Two of the four rotors on a 110 g toy quadcopter turn clockwise, seen from above, and need this propeller: 120,000 a year. Each must lift 0.27 N in hover at about 23,000 rpm from a motor rated at 1.6 mN m, and stand 29,500 rpm. The datum is the top face of the motor can, on its axis. A plain steel shaft of 1 mm stands 5 mm up from there, through a fixed bearing boss 3 mm across and 0.5 mm high. Round it is a fixed ring with a 4.4 mm hole, 1.1 mm high. The duct wall has a radius of 32.6 mm at 5 mm up, and the room ends about 8 mm up at the blade tips and 17 mm up over the shaft. It will strike grass and fingers, and must be replaceable by hand on the service bench.

A blade that hits grass or a finger should bend and not splinter, so the material is polypropylene, injection moulded in one piece with two blades.

The diameter of 61 mm leaves 2.1 mm to the duct. Hover draws air through the disc at about 6.1 m/s; a pitch of 22 mm at 23,000 rpm advances 8.4 m/s, which leaves the blades a small angle of attack. The chord is widest, 7.6 mm, at 17 mm radius. Blades are 0.95 mm thick in the middle and 0.45 mm at the edges, about as thin as the mould fills. At 29,500 rpm one blade of about 0.12 g, centred 17 mm out, pulls 19 N on some 4 mm² at the hub, or 5 MPa.

The hub's foot is 3.4 mm across and clears the fixed ring. Its bore is 1.1 mm with three flats 0.4 mm from the axis, so they grip the 1 mm shaft without splitting the hub. A cone at the mouth guides the shaft in.

CAD program (CadQuery, mm):

```python
"""Propeller CW. The origin lies on the motor's axis, 39 mm below the top face of its can (CAN_TOP); z points up."""

import math
import cadquery as cq

CAN_TOP = 39
SHAFT_OUT = 5
HUB_D, HUB_FROM, HUB_TO = 4.4, 40, 47.5
HUB_BORE, HUB_FLATS = 1.1, 0.8  # three flats in the bore grip the 1 mm shaft
BLADE_Z, BLADE_PITCH, ROOT_SLOPE = 44, 22, 0.55  # pitch in mm a turn
BLADE = [(1, 3), (5, 4), (9, 6), (13, 7.2), (17, 7.6), (21, 7.4), (25, 6.6), (28, 5.4), (30.5, 3)]  # radius, width
BLADE_EDGE, BLADE_T, CAMBER = 0.45, 0.95, 0.45  # the edges are as thin as the mould fills


def tan(degrees):
    return math.tan(math.radians(degrees))


def blade_slope(radius):
    return min(BLADE_PITCH / (2 * math.pi * radius), ROOT_SLOPE)


def blade_crown(width):
    return CAMBER * (width / max(size for _, size in BLADE)) ** 2


def blade_section(radius, width):
    root = 0.2 if radius < 6 else 0
    rise, edge = spin * blade_slope(radius) * width / 2, BLADE_EDGE / 2 + root
    crown, swell = blade_crown(width), BLADE_T / 2 + root
    top = [(-width / 2, BLADE_Z - rise + edge), (0, BLADE_Z + crown + swell), (width / 2, BLADE_Z + rise + edge)]
    under = [(width / 2, BLADE_Z + rise - edge), (0, BLADE_Z + crown - swell), (-width / 2, BLADE_Z - rise - edge)]
    return (
        cq.Workplane("YZ", origin=(radius, 0, 0))
        .spline(top)
        .lineTo(*under[0])
        .spline(under[1:], includeCurrent=True)
        .close()
        .val()
    )


spin = -1

blade = cq.Workplane(obj=cq.Solid.makeLoft([blade_section(radius, width) for radius, width in BLADE]))

r = HUB_D / 2
hub = (
    cq.Workplane("XZ")
    .moveTo(0, HUB_TO)
    .lineTo(0, HUB_FROM)
    .lineTo(r - 0.5, HUB_FROM)
    .lineTo(r, BLADE_Z - 1.5)
    .lineTo(r, BLADE_Z + 1.5)
    .radiusArc((0.8, HUB_TO), -2.6)
    .close()
    .revolve(360, (0, 0, 0), (0, 1, 0))
)

# press fit on the 1 mm shaft
bore_depth = CAN_TOP + SHAFT_OUT - HUB_FROM
flats = cq.Workplane("XY", origin=(0, 0, HUB_FROM)).polygon(3, HUB_FLATS / math.cos(math.pi / 3)).extrude(bore_depth)
bore = cq.Workplane("XY", origin=(0, 0, HUB_FROM)).circle(HUB_BORE / 2).extrude(bore_depth).intersect(flats)

lead_r = (HUB_BORE + 0.35) / 2
lead_in = cq.Workplane(obj=cq.Solid.makeCone(lead_r, lead_r - 0.6 * tan(30), 0.6, cq.Vector(0, 0, HUB_FROM)))

result = (
    hub.union(blade)
    .union(blade.rotate((0, 0, 0), (0, 0, 1), 180))
    .cut(bore)
    .cut(lead_in)
)
```
